The underside of a splash-proof servo needs a cover that also draws heat from its motor driver. Measured from the case's centre and its seam (z 0, up), the cover enters a 53.7 x 35.7 mm opening and lies under a 51.2 x 33.2 mm circuit board with corners of 10.2 mm radius and its lower face at z -0.2; from the board two sockets, 8 x 4 mm, hang down to z -7.4 at x -9.6, y ±13.3, and must be reached from outside, while the hot chip sits at x 2.5, y 0. Three M2 screws hold the board from below, at x -1.5, y ±12 and at x 20.7, y 11.8, with heads 3.8 mm across that reach z -2.2; the motor's plug and leads hang to z -3.1 between x -24.5 and -13.7, y -0.3 and 7.5. The opening's mouth is widened to 54.76 x 36.76 mm for its first 1.15 mm, for an O-ring of 0.8 mm cord round the cover. Four M2.5 x 45 screws on 48.5 x 31 mm clamp the cover from below into threads that start at z 35.2, and 12,000 covers a year are wanted for -40 to 80 °C, with no money for dies.

Heat and the lack of a die budget both point to milled 6061-T6, anodised. The inside is cut first, then the outer face.

A lip 2.5 mm high enters the opening with 0.05 mm a side, and squeezes the O-ring in its mouth to 0.58 mm. The cover is 7.5 mm deep, so the sockets end just inside its outer face. Each hangs in a notch open to the side and below, and passes a window of 8.5 x 4.6 mm in the notch's 1 mm roof. The roof's upper face lies 1 mm under the board and gives a gasket its land.

A pedestal 11 mm across rises to 1.5 mm below the board, so a 2 mm thermal pad is squeezed by a quarter. Elsewhere the lower pocket leaves a 1.5 mm floor.

Screw heads sink 2.8 mm, which leaves 5.1 mm of screw in the thread. Under each head a pocket 0.38 mm deep takes an O-ring of 0.5 mm cord.

The model, in build123d:

```python
"""Bottom cover. Here z 0 is its outer face, 7.5 mm below the seam."""

from build123d import *

LENGTH, WIDTH, CORNER_R = 56, 38, 2
BOTTOM_H = 7.5
LIP_INSET = 1.2
LIP_R = 2
LIP_L, LIP_W = LENGTH - 2 * LIP_INSET, WIDTH - 2 * LIP_INSET
SCREW_PITCH_X, SCREW_PITCH_Y, SCREW_HOLE = 48.5, 31, 2.8
CASE_SCREWS = [(i * SCREW_PITCH_X / 2, j * SCREW_PITCH_Y / 2) for i in (-1, 1) for j in (-1, 1)]
EDGE = 0.3
SEAM_EDGE = 0.1
CORNER_POST = (20.7, 11.8)
NOTCH_X, NOTCH_W, NOTCH_H = -9.6, 8.5, 5.3
NOTCH_Y, NOTCH_R, WELL_WALL = 10.2, 1.5, 1.4
WINDOW_W, WINDOW_R = 4.6, 0.8  # the socket's way through the roof of its notch
BOTTOM_LIP_H, FLOOR_T, LEDGE_H, HEAD_RELIEF_H = 2.5, 1.5, 6.3, 4.8
TRAY_L, TRAY_W, TRAY_R, SUMP_CORNER, SUMP_R = 51.8, 33.8, 10.5, 10, 3.1
BRIDGE_X, PEDESTAL_D, PEDESTAL_H = 2.5, 11, 5.8  # under the motor bridge
HEAD_BORE, HEAD_SINK = 4.8, 2.8
SCREW_SEAL_D = 3.7
SCREW_SEAL_H = 0.38
SOCKET_Y = 13.3
SOCKETS = [(NOTCH_X, j * SOCKET_Y) for j in (-1, 1)]
UP = (Align.CENTER, Align.CENTER, Align.MIN)


def round_lip(more):
    """The outline of a locating lip, larger by so much all round."""
    with BuildSketch() as outline:
        RectangleRounded(LIP_L + 2 * more, LIP_W + 2 * more, LIP_R + more)
    return outline.sketch


def at_height(part, z):
    return part.edges().filter_by_position(Axis.Z, z - 0.001, z + 0.001).filter_by(Plane.XY)


def sump():
    """The bottom cover's lower pocket, round the screws, the socket wells and the pedestal"""
    x, y, well_x, well_y = TRAY_L / 2, TRAY_W / 2, NOTCH_X + NOTCH_W / 2 + WELL_WALL, NOTCH_Y - WELL_WALL
    half = [(x, y - SUMP_CORNER), (x - SUMP_CORNER, y), (well_x, y), (well_x, well_y), (-x, well_y)]
    with BuildSketch() as outline:
        Polygon(*half, *[(u, -v) for u, v in reversed(half)], align=None)
        fillet(outline.vertices(), SUMP_R)
        with Locations((BRIDGE_X, 0)):
            Circle(PEDESTAL_D / 2, mode=Mode.SUBTRACT)
    return outline.sketch


lip, lower = round_lip(0), sump()
top = BOTTOM_H + BOTTOM_LIP_H
with BuildPart() as cover:
    with BuildSketch():
        RectangleRounded(LENGTH, WIDTH, CORNER_R)
    extrude(amount=BOTTOM_H)
    chamfer(at_height(cover, 0), EDGE)
    chamfer(at_height(cover, BOTTOM_H), SEAM_EDGE)
    # lip and pockets
    extrude(lip, amount=top)
    chamfer(at_height(cover, top), EDGE)
    with BuildSketch(Plane.XY.offset(LEDGE_H)):
        RectangleRounded(TRAY_L, TRAY_W, TRAY_R)
    extrude(amount=top, mode=Mode.SUBTRACT)
    with BuildSketch(Plane.XY.offset(FLOOR_T)):
        add(lower)
    extrude(amount=LEDGE_H - FLOOR_T, mode=Mode.SUBTRACT)
    with Locations((BRIDGE_X, 0, PEDESTAL_H)):
        Cylinder(PEDESTAL_D / 2, top, align=UP, mode=Mode.SUBTRACT)
    with Locations((*CORNER_POST, HEAD_RELIEF_H)):
        Cylinder(HEAD_BORE / 2, top, align=UP, mode=Mode.SUBTRACT)
    # a notch for each bus socket, with a window in its roof
    with BuildSketch():
        with Locations((NOTCH_X, -WIDTH / 2), (NOTCH_X, WIDTH / 2)):
            RectangleRounded(NOTCH_W, WIDTH - 2 * NOTCH_Y, NOTCH_R)
    extrude(amount=NOTCH_H, mode=Mode.SUBTRACT)
    with BuildSketch():
        with Locations(*SOCKETS):
            RectangleRounded(NOTCH_W, WINDOW_W, WINDOW_R)
    extrude(amount=LEDGE_H, mode=Mode.SUBTRACT)
    # screw heads and their seals
    with Locations(*CASE_SCREWS):
        for d, h in ((HEAD_BORE, HEAD_SINK), (SCREW_SEAL_D, HEAD_SINK + SCREW_SEAL_H), (SCREW_HOLE, top)):
            Cylinder(d / 2, h, align=UP, mode=Mode.SUBTRACT)

result = cover.part
```
